The left side of a robot's body needs a housing for its controls and fan. Heights are from the floor's underside, x from the body's middle.

The body's side is open between x = ±128, up to 176 mm high, and flat from there to x = ±178, with M5 threads at x = ±160, heights 22 and 141 mm. The floor's tongue, 251.6 mm wide, reaches 92 mm out from that side and closes the bottom, with a 6 mm sponge strip along its edge. Above, the deck's underside falls outward at 30° and is 147 mm high at the tongue's end; it carries a 12 mm sponge strip. The deck runs on past the tongue: its trimmed edge is 141 mm out from the body's side and hangs down to 119 mm.

Fit a stop button, main switch and start button, each for a 22.3 mm hole and reachable with gloves (heads 40, 30 and 30 mm), and an 80 mm fan with M4 screws on a 71.5 mm square. The stop button is 47 mm deep. Rain and dust: IP44 for the whole body. Fifty a year.

Floor and deck already close the bottom and top, so one folded strip can form the rest: panel, two ends and two flanges. It is 2 mm 5052, laser-cut with all its openings and given four 90° bends, then powder-coated.

The panel is 256 mm wide and 138 mm high, and stands 94.5 mm out, which leaves room behind the stop button. The ends rise at 30° toward the body to follow the deck, and the upper edges of panel and ends press into the sponge. The flanges lap the body's side by about 45 mm and take four screws.

The start button sits highest, at 103 mm, and the stop button below it, at 47 mm. In the upper hole the stop button's head would end 8 mm behind the deck's edge and reach 4 mm higher than that edge hangs, so a flat gloved hand would meet the deck before the button latches; in the lower one its head lies 52 mm below the edge. The start button needs only a finger, which passes under the edge: its head ends 1 mm below it. The fan blows through two rings of slots with about 26 cm² of opening, all of it over the fan's bore. The outer ring ends at a radius of 38 mm; at 40.5 mm it would open 0.5 mm past the fan's frame. Alone, the slots would miss the first 4 of IP44 and let fingers in: they are up to 11.5 mm wide, and the blades would turn about 8 mm behind the panel's face. So a stainless mesh 80 mm square, with openings of 0.8 mm and wire of 0.25 mm, is clamped between panel and fan by the fan's screws. It leaves about 15 cm² free, which costs the fan some of its flow. Hands meet the edges, so they are broken by 0.3 mm.

CAD program (build123d, mm):

```python
"""Switch pod: x from the body's middle, y up from the floor's underside, z outward from the panel's inner face."""

import math
from build123d import *

TUBE = 25
RAIL_Y = 193
BODY_Y = RAIL_Y + TUBE / 2
WING_ANGLE = 30
POD_Y, POD_X, POD_T, POD_H, POD_FLANGE_X = 300, 128, 2, 138, 175
POD_SCREW_X, POD_SCREW_H = 160, (22, 141)
CONTROL_HOLE, MAIN_SWITCH, START_BUTTON, STOP_BUTTON = 22.3, (-85, 45), (-13, 103), (-14, 47)  # the stop button sits low, so that a flat hand clears the deck's edge
FAN_AT = (73, 49)
FAN_SIDE = 80
FAN_PITCH = 71.5
GRILLE_RINGS, GRILLE_SPOKES, GRILLE_WEB = ((13.5, 25), (29, 38)), 8, 4  # within the fan's bore; a mesh with 0.8 openings is clamped behind them
CLEAR = {3: 3.4, 4: 4.5, 5: 5.5, 6: 6.6, 8: 9}
EDGE_BREAK = 0.3  # brushed onto the panels' bare edges before they are coated


def outline(corners):
    """A face from corners (x, y) or (x, y, radius)."""
    points, stops = [Vector(c[0], c[1]) for c in corners], []
    for k, corner in enumerate(corners):
        here = points[k]
        if len(corner) == 2:
            stops.append((here,))
            continue
        back, on = (points[k - 1] - here).normalized(), (points[(k + 1) % len(points)] - here).normalized()
        half = math.acos(back.dot(on)) / 2
        leg, bulge = corner[2] / math.tan(half), corner[2] / math.sin(half) - corner[2]
        stops.append((here + back * leg, here + (back + on).normalized() * bulge, here + on * leg))
    edges = []
    for stop, following in zip(stops, stops[1:] + stops[:1]):
        if len(stop) == 3:
            edges.append(Edge.make_three_point_arc(*stop))
        if (following[0] - stop[-1]).length > 1e-6:
            edges.append(Edge.make_line(stop[-1], following[0]))
    face = Face(Wire(edges))
    return face if face.normal_at().Z > 0 else -face


def across_x(corners):
    """The corners, then their mirror images on the -x side."""
    return [*corners, *[(-c[0], *c[1:]) for c in reversed(corners)]]


def k_factor(radius, thickness):
    return 0.38 if radius <= thickness else 0.43


def allowance(angle, radius, thickness):
    return math.radians(abs(angle)) * (radius + k_factor(radius, thickness) * thickness)


def folded(flat, thickness, bends):
    """A flat solid after its bends (x, y, heading of the flange, angle, inner radius), the outermost first."""
    flat = flat.solid()
    for x, y, heading, angle, radius in bends:
        way, zone = Vector(1, 0, 0).rotate(Axis.Z, heading), allowance(angle, radius, thickness)
        start = Vector(x, y) - way * zone / 2
        hinge = Axis(start + Vector(0, 0, thickness + radius if angle > 0 else -radius), way.cross(Vector(0, 0, math.copysign(1, angle))))
        root = flat.split(Plane(start, z_dir=way), Keep.BOTTOM)
        flange = flat.split(Plane(start + way * zone, z_dir=way), Keep.TOP)
        roots = [s for s in ShapeList(root if isinstance(root, list) else [root]).solids()]
        flanges = [s.translate(-way * zone) for s in ShapeList(flange if isinstance(flange, list) else [flange]).solids()]
        ends = [[f for s in side for f in s.faces() if all(abs((Vector(v) - start).dot(way)) < 1e-4 for v in f.vertices())] for side in (roots, flanges)]
        knees = []
        for face in ends[0]:
            mate = min(ends[1], key=lambda f: (f.center() - face.center()).length)
            if (mate.center() - face.center()).length < 1e-4 and abs(mate.area - face.area) < 1e-4:
                knees.append(Solid.revolve(face, abs(angle), hinge))
            else:
                knees.append(Solid.make_loft([face.outer_wire(), mate.rotate(hinge, abs(angle)).outer_wire()], ruled=True))
        flat = roots[0].fuse(*roots[1:], *knees, *[s.rotate(hinge, abs(angle)) for s in flanges], glue=True).solid()
    return flat


def windows(face):
    return [wire for wire in face.inner_wires() if len(wire.edges()) > 1]


def rim_and_windows(face):
    return [face.outer_wire(), *windows(face)]


POD_BEND = allowance(90, POD_T, POD_T)
POD_FACE, POD_SIDE = POD_X - 2 * POD_T, POD_Y - BODY_Y - 4 * POD_T  # flats of the panel and of an end
POD_BENDS = [(s * x, 50, 90 - s * 90, angle, POD_T) for x, angle in ((POD_FACE + POD_SIDE + 1.5 * POD_BEND, 90), (POD_FACE + POD_BEND / 2, -90)) for s in (1, -1)]


def pod_flat(grille_at, holes):
    flange = POD_FACE + POD_SIDE + 2 * POD_BEND - POD_X - POD_T  # plus x
    high = POD_H + POD_SIDE * math.tan(math.radians(WING_ANGLE))  # the ends rise with the deck's wing
    with BuildSketch() as grille:
        for inner, outer in reversed(GRILLE_RINGS):
            Circle(outer)
            Circle(inner, mode=Mode.SUBTRACT)
        with PolarLocations(FAN_SIDE / 4 + 4, GRILLE_SPOKES, start_angle=180 / GRILLE_SPOKES):
            Rectangle(FAN_SIDE / 2, GRILLE_WEB, mode=Mode.SUBTRACT)
        fillet(grille.vertices(), 1.5)
    with BuildSketch() as flat:
        add(outline(across_x([(flange + POD_FLANGE_X, 0, 4), (flange + POD_FLANGE_X, high, 4), (POD_FACE + POD_BEND + POD_SIDE - 1, high), (POD_FACE + POD_BEND + 1, POD_H)])))
        with Locations(*[(s * (flange + POD_SCREW_X), h) for h in POD_SCREW_H for s in (1, -1)]):
            Circle(CLEAR[5] / 2, mode=Mode.SUBTRACT)
        with Locations(grille_at):
            add(grille.sketch, mode=Mode.SUBTRACT)
        for place, diameter in holes:
            with Locations(place):
                Circle(diameter / 2, mode=Mode.SUBTRACT)
    return flat.sketch


FAN_SCREWS = [(FAN_AT[0] + x * FAN_PITCH / 2, FAN_AT[1] + y * FAN_PITCH / 2) for x in (-1, 1) for y in (-1, 1)]


def switch_pod_flat():
    return pod_flat(FAN_AT, [(p, CONTROL_HOLE) for p in (MAIN_SWITCH, START_BUTTON, STOP_BUTTON)] + [(p, CLEAR[4]) for p in FAN_SCREWS])


flat = switch_pod_flat()
thickness = POD_T
bends = POD_BENDS
bare = rim_and_windows

with BuildPart() as blank:
    extrude(flat, amount=thickness, dir=(0, 0, 1))
    if bare:
        chamfer([edge for face in blank.faces().filter_by(Plane.XY) for wire in bare(face) for edge in wire.edges()], EDGE_BREAK)

result = Part([folded(blank.part, thickness, bends)]) if bends else blank.part
```
